- Job: hold one end of a vertical guide rod at a set distance from a crib's end panel. A crib has two rods, so 4,000 are needed a year.
- End panel: 18 mm board with a 5.5 mm hole. Its inner face is the datum.
- Rod: 8 mm steel, axis 21 mm from the datum, with an M5 thread across it 6.5 mm from its end.
- Bolt: M5, from outside the panel, its tip 24.6 mm from the datum.
- A rubbery sleeve, 16 mm across, stands on the lower mounts and stops the sliding panel.
- Loads at the rod: 120 N sideways on an upper mount, or 180 N down on a lower one.
- It is in plain view, within a child's reach.

Nothing here needs more than a round post, so it is turned from 16 mm acetal bar, then drilled across in a jig. That avoids a mould.

The post is 30 mm long and reaches 5 mm past the rod. The rod's end sits in an 8 mm cross hole centred 21 mm from the foot, with 4 mm of wall on either side. A 5.5 mm bore from the foot lets the bolt reach the rod's own thread. Tightened, the bolt pulls the rod toward the end panel and clamps the post between them, so no thread is cut in plastic.

The bore stops at 26.5 mm. It clears the bolt's tip and leaves the visible end closed, and that end has a 1.5 mm chamfer.

The worst load is 180 N at 21 mm. Over the bored section that gives 180 x 21 / 396 = 9.5 MPa, low for acetal.

The part in FreeCAD (millimetres):

```python
"""Rod mount, standing on its foot: z = 0 is the end panel's inner face, and the rod, upright in the crib, runs along x."""

import FreeCAD as App
import Part
from FreeCAD import Vector

BOARD = 18
LENGTH = 1250
INSIDE = LENGTH / 2 - BOARD  # from the crib's middle to an end panel's inner face; ROD_X is from the middle too
ROD_D = 8
ROD_X = 586
MOUNT_D, MOUNT_L = 16, 30
MOUNT_BORE = 26.5


part = Part.makeCylinder(MOUNT_D / 2, MOUNT_L)
top_edges = [e for e in part.Edges if e.BoundBox.ZMin > MOUNT_L - 0.1]
part = part.makeChamfer(1.5, top_edges)

bore = Part.makeCylinder(2.75, MOUNT_BORE)
rod = Part.makeCylinder(
    ROD_D / 2, 2 * MOUNT_D, Vector(-MOUNT_D, 0, INSIDE - ROD_X), Vector(1, 0, 0)
)

result = part.cut(bore).cut(rod)
Part.show(result)
```
